A side rack beside an inspection cell has two shelves for boxes of plastic modules, and this is the surface of one shelf. It is held by four rails that frame an opening of 275 x 550 mm. Each rail has a slot toward the opening, 6.2 mm wide and 9 deep, at one height all round. The rack's 30 mm square corners stand just outside the opening's corners and have no matching slot there. The load is up to 100 N, spread by the boxes, at 15 to 35 °C. Twenty shelves are needed a year.

The slots can hold the sheet all round, so it needs no screws. I rout it from 6 mm ABS, which is kind to plastic modules; a laser would melt its edges and give off poisonous fumes, hydrogen cyanide among them. A 3 mm cutter leaves a radius of 1.5 mm inside each notch, which clears the uprights, as their edges are rounded by 2 mm or more. Extruded sheet can be 5% over its nominal thickness, here 6.3 mm, and would then not enter the 6.2 mm slots, so I use only sheet that measures 6.1 mm at most.

Its edges reach 8.5 mm into each slot, so the outline is 292 x 567. The corners are notched to clear the rack's uprights, with 0.5 mm of play at each notch. The same 0.5 mm is left at the bottom of each slot. Over 567 mm, ABS grows about 0.8 mm from 20 to 35 °C, and the two ends together have 1 mm.

Taken as a strip across the 275 mm span, the spread 100 N bends the sheet to about 1 MPa, and it sags about 1 mm.

CAD program (CadQuery, mm):

```python
"""Rack tray."""

import cadquery as cq

RACK_P = 30
RACK_XS = (-1015, -710)
RACK_YS = (60, 640)
RACK_SHORT, RACK_LONG = RACK_XS[1] - RACK_XS[0] - RACK_P, RACK_YS[1] - RACK_YS[0] - RACK_P
TRAY_T = 6
TRAY_GRIP = 8.5

tray = (
    cq.Workplane("XY")
    .box(RACK_SHORT + 2 * TRAY_GRIP, RACK_LONG - 1, TRAY_T)
    .union(cq.Workplane("XY").box(RACK_SHORT - 1, RACK_LONG + 2 * TRAY_GRIP, TRAY_T))
)

result = tray
```
